- Tray that carries four fibre panels out of a 1U housing and tilts down.
- Datum, shut: x = 0 mid-width, y = 0 at the housing's front, z = 0 underneath. Glide strips end at z 2.0, walls at x ±222, lid at z 42.5.
- Panels: 105 x 35, drawn forward; pins for 4.8 holes, 94 apart.
- Pivots: M4 at y 300, z 11.2, clamped by 12 mm washers on the sides' inner faces at x ±214.5, which stay bare and earth the tray. Slip moment 8 N m in all. Tilt stops meet it 7.2 mm above the pivot axis.
- Home stops: y 90.5, beyond x ±209, above z 26.
- Door: 3.8 mm bars at x ±190 to 205, y -3.8, z 6.3.
- Cord clips: round ends of 7 mm radius at y 47, z 27.5; 4.8 fastener at y 71.
- Spring catch: 3 mm rivets, left side, y 49 and 59, z 10.
- M5 spool studs 216 apart. Fibres cross the rear edge.
- Carries 20 N. 5,000 a year.

I fold the tray from one 1.52 mm DC01 blank. It has no pressed forms, so laser cutting, bending and powder coating do it, with a curling tool for the hinges. The faces under the pivot washers are masked: paint there would creep, loosen the clamp and break the earth path.

The floor sits at z 2.5, 0.5 mm above the strips. Three inner uprights, 20 mm wide, are cut from the floor and bent up, which costs no extra parts but leaves windows. The end uprights fold in from the side plates and double as home stops. At a 106 mm pitch, panel holes land 94 mm apart.

Each side is a channel with a 7 mm lip, which stiffens the long overhang and lands on the tilt stop. It ends in a 12 mm ear at the pivot. At 4 N m a side, the ear alone sees 4000 / 36.5 = 110 MPa.

In front, a 380 mm cut-out leaves two arms whose ends curl round the door bars. Each side plate has an open half-round cradle of 7.4 mm radius for the clip. The rear edge is hemmed upward so that the fibres leave over a round edge.

The model, in FreeCAD:

```python
"""Drawer."""

import math

import FreeCAD as App
import Part
from FreeCAD import Vector

SHEET_T, SHEET_R = 1.52, 1.2  # 16 gauge, and the inside bend radius
SHEET_BEND = SHEET_T + SHEET_R
SLIT = 1.6  # reliefs, and the gaps beside the inner uprights
FIT = 0.1
DRAWER_SIDE, FLOOR_LOW, WEB_H = 216, SHEET_T + 1, 12
FLOOR_TOP, WEB_LOW = FLOOR_LOW + SHEET_T, FLOOR_LOW + SHEET_BEND
FLANGE_TOP, NECK_TOP = WEB_LOW + WEB_H + SHEET_BEND, 15
PIVOT_Y, PIVOT_Z = 300, WEB_LOW + WEB_H / 2
ARM_FRONT, FLANGE_FRONT, FLANGE_REAR, LIP_W, LIP_FRONT = 1, 7, PIVOT_Y - 5, 7, 106
CUTOUT_X, CUTOUT_Y, CUTOUT_R = 190, 79, 4
HEM_X, HEM_Y, HEM_W, HEM_R = 185, PIVOT_Y + 4, 6, 1  # rounds the rear edge, which the fibres cross
BAYS, BAY, PANEL_Y, WINDOW_REAR = 4, 106, 89, 129
UPRIGHT_W, UPRIGHT_TOP, UPRIGHT_R, PLATE_TOP = 20, 35, 6, 39
PUSH_D, PANEL_HOLE_X, PANEL_HOLE_Z = 4.8, 6, 22.5  # for the push pins of an adapter panel or cassette, and of the clips
STUD_X = 108
STUD_Y = 213
STUD_D = 5
PRONG_FRONT, CRADLE_Y = 46, 48  # side plate that cradles the clip, with room to tip it in
PIVOT_HOLE = 4.2
RIVET_YS = (49, 59)
RIVET_Z = 10
RIVET_HOLE = 3.1
HINGE_W = 15
CURL_R = 2.25
CURL = 250
HINGE_X = CUTOUT_X + HINGE_W / 2
DOOR_T = 3
LATCH_T = 2
LATCH_PLAY = 0.25
RIB_H = LATCH_T + 2 * LATCH_PLAY
DOOR_STOP = DOOR_T / 2 + RIB_H
FRONT_HINGE = (2 * FIT - DOOR_STOP, FLOOR_TOP + CURL_R)
CLIP_Y = 47
CLIP_Z = 27.5
CLIP_WALL = 2
THROAT = 5
CLIP_PLAY = 0.4
CRADLE_R = THROAT + CLIP_WALL + CLIP_PLAY
PUSH_Y = 24
SIDES = (-1, 1)
COS45 = math.sqrt(0.5)


def across(y):
    """The plane at y, drawn in x and z."""
    return App.Placement(Vector(0, y, 0), App.Rotation(Vector(1, 0, 0), 90))


def along(x):
    """The plane at x, drawn in y and z."""
    return App.Placement(Vector(x, 0, 0), App.Rotation(Vector(1, 1, 1), 120))


def level(z):
    """The plane at z, drawn in x and y."""
    return App.Placement(Vector(0, 0, z), App.Rotation())


def outline(plane, start, *steps):
    """Closed face on a plane; a step of two numbers is a line's end, one of four an arc's middle and end."""
    first = here = plane.multVec(Vector(*start, 0))
    edges = []
    for step in steps:
        end = plane.multVec(Vector(*step[-2:], 0))
        if len(step) == 4:
            middle = plane.multVec(Vector(*step[:2], 0))
            edges.append(Part.Arc(here, middle, end).toShape())
        else:
            edges.append(Part.LineSegment(here, end).toShape())
        here = end
    edges.append(Part.LineSegment(here, first).toShape())
    return Part.Face(Part.Wire(edges))


def angle(plane, corner, to_u, to_v, t, r):
    """Section of a square bend, from its outer corner to the ends of both legs."""
    u, v = corner
    su, sv = math.copysign(1, to_u - u), math.copysign(1, to_v - v)
    bend = t + r
    outer, inner = bend - bend * COS45, bend - r * COS45
    return outline(
        plane,
        (to_u, v),
        (u + su * bend, v),
        (u + su * outer, v + sv * outer, u, v + sv * bend),
        (u, to_v),
        (u + su * t, to_v),
        (u + su * t, v + sv * bend),
        (u + su * inner, v + sv * inner, u + su * bend, v + sv * t),
        (to_u, v + sv * t),
    )


def curl(plane, hinge, root, t):
    """Section of a hinge tab: out from the floor's edge at root, under the bar, then up and over it."""
    way, outer = math.copysign(1, hinge[0] - root), CURL_R + t

    def at(radius, turn):
        a = math.radians(-90 + way * turn)
        return hinge[0] + radius * math.cos(a), hinge[1] + radius * math.sin(a)

    return outline(
        plane,
        (root, hinge[1] - outer),
        (hinge[0], hinge[1] - outer),
        (*at(outer, CURL / 2), *at(outer, CURL)),
        at(CURL_R, CURL),
        (*at(CURL_R, CURL / 2), hinge[0], hinge[1] - CURL_R),
        (root, hinge[1] - CURL_R),
    )


def hem(plane, y, floor, t):
    """Section of a rear edge at y, folded up and back over the floor."""
    middle, top = floor + HEM_R, floor + 2 * HEM_R
    return outline(
        plane,
        (y, floor - t),
        (y + HEM_R + t, middle, y, top + t),
        (y - HEM_W, top + t),
        (y - HEM_W, top),
        (y, top),
        (y + HEM_R, middle, y, floor),
    )


def flange_outline(plane):
    """The drawer's flange from the side, above its bend: seat and cradle of the clip, side plate, neck, web and ear."""
    plate_rear = PANEL_Y - SHEET_R
    return outline(
        plane,
        (FLANGE_FRONT, WEB_LOW),
        (FLANGE_FRONT, CLIP_Z - CRADLE_R),
        (CRADLE_Y, CLIP_Z - CRADLE_R),
        (CRADLE_Y + CRADLE_R, CLIP_Z, CRADLE_Y, CLIP_Z + CRADLE_R),
        (PRONG_FRONT, CLIP_Z + CRADLE_R),
        (PRONG_FRONT, PLATE_TOP),
        (plate_rear, PLATE_TOP),
        (plate_rear, NECK_TOP + SLIT),
        (plate_rear - SLIT, NECK_TOP + SLIT),
        (plate_rear - SLIT, NECK_TOP),
        (LIP_FRONT, NECK_TOP),
        (LIP_FRONT, WEB_LOW + WEB_H),
        (PIVOT_Y, WEB_LOW + WEB_H),
        (PIVOT_Y + WEB_H / 2, PIVOT_Z, PIVOT_Y, WEB_LOW),
    )


root, end_x = PANEL_Y - SHEET_R, BAYS * BAY / 2

floor = outline(
    level(FLOOR_LOW),
    (0, CUTOUT_Y),
    (CUTOUT_X - CUTOUT_R, CUTOUT_Y),
    (
        CUTOUT_X - CUTOUT_R + CUTOUT_R * COS45,
        CUTOUT_Y - CUTOUT_R + CUTOUT_R * COS45,
        CUTOUT_X,
        CUTOUT_Y - CUTOUT_R,
    ),
    (CUTOUT_X, ARM_FRONT),
    (DRAWER_SIDE - SHEET_BEND, ARM_FRONT),
    (DRAWER_SIDE - SHEET_BEND, FLANGE_REAR),
    (HEM_X, FLANGE_REAR),
    (HEM_X, HEM_Y),
    (0, HEM_Y),
).extrude(Vector(0, 0, SHEET_T))
floor_bend = angle(
    across(FLANGE_REAR), (DRAWER_SIDE, FLOOR_LOW), DRAWER_SIDE - LIP_W, WEB_LOW + SLIT, SHEET_T, SHEET_R
).extrude(Vector(0, FLANGE_FRONT - FLANGE_REAR, 0))
flange = flange_outline(along(DRAWER_SIDE)).extrude(Vector(-SHEET_T, 0, 0))
for y, z, d in ((CLIP_Y + PUSH_Y, CLIP_Z, PUSH_D), (PIVOT_Y, PIVOT_Z, PIVOT_HOLE)):
    flange = flange.cut(
        Part.makeCylinder(d / 2, SHEET_T, Vector(DRAWER_SIDE - SHEET_T, y, z), Vector(1, 0, 0))
    )
lip = angle(
    across(FLANGE_REAR), (DRAWER_SIDE, FLANGE_TOP), DRAWER_SIDE - LIP_W, NECK_TOP, SHEET_T, SHEET_R
).extrude(Vector(0, LIP_FRONT - FLANGE_REAR, 0))
end_upright = angle(
    level(PLATE_TOP),
    (DRAWER_SIDE, PANEL_Y + SHEET_T),
    end_x - UPRIGHT_W / 2,
    root - SLIT,
    SHEET_T,
    SHEET_R,
).extrude(Vector(0, 0, NECK_TOP + SLIT - PLATE_TOP))
hinge_tab = curl(along(HINGE_X - HINGE_W / 2), FRONT_HINGE, ARM_FRONT, SHEET_T).extrude(Vector(HINGE_W, 0, 0))
rear_hem = hem(along(0), HEM_Y, FLOOR_TOP, SHEET_T).extrude(Vector(HEM_X, 0, 0))

half = floor_bend.multiFuse([floor, flange, lip, end_upright, hinge_tab, rear_hem]).removeSplitter()
drawer = half.fuse(half.mirror(Vector(0, 0, 0), Vector(1, 0, 0))).removeSplitter()

# the inner uprights come out of these windows
window = outline(
    level(0),
    (-UPRIGHT_W / 2 - SLIT, WINDOW_REAR),
    (-UPRIGHT_W / 2 - SLIT, root),
    (-(UPRIGHT_W + SLIT) / 2, root - SLIT / 2, -UPRIGHT_W / 2, root),
    (UPRIGHT_W / 2, root),
    ((UPRIGHT_W + SLIT) / 2, root - SLIT / 2, UPRIGHT_W / 2 + SLIT, root),
    (UPRIGHT_W / 2 + SLIT, WINDOW_REAR),
).extrude(Vector(0, 0, FLOOR_TOP))
upright = angle(
    along(-UPRIGHT_W / 2), (PANEL_Y + SHEET_T, FLOOR_LOW), root - SLIT, UPRIGHT_TOP, SHEET_T, SHEET_R
).extrude(Vector(UPRIGHT_W, 0, 0))
top_corners = [
    e
    for e in upright.Edges
    if all(abs(v.Z - UPRIGHT_TOP) < 1e-6 for v in e.Vertexes)
    and abs(e.Vertexes[0].X - e.Vertexes[-1].X) < 1e-6
]
upright = upright.makeFillet(UPRIGHT_R, top_corners)
for k in range(1, BAYS):
    place = Vector(k * BAY - end_x, 0, 0)
    drawer = drawer.cut(window.translated(place)).fuse(upright.translated(place))

panel_holes = [
    Part.makeCylinder(
        PUSH_D / 2,
        SHEET_T,
        Vector((k + 0.5) * BAY - end_x + s * (BAY / 2 - PANEL_HOLE_X), PANEL_Y, PANEL_HOLE_Z),
        Vector(0, 1, 0),
    )
    for k in range(BAYS)
    for s in SIDES
]
stud_holes = [
    Part.makeCylinder(STUD_D / 2, SHEET_T, Vector(s * STUD_X, STUD_Y, FLOOR_LOW)) for s in SIDES
]
rivet_holes = [
    Part.makeCylinder(RIVET_HOLE / 2, SHEET_T, Vector(-DRAWER_SIDE, y, RIVET_Z), Vector(1, 0, 0))
    for y in RIVET_YS
]

result = drawer.cut(panel_holes + stud_holes + rivet_holes).removeSplitter()
Part.show(result)
```
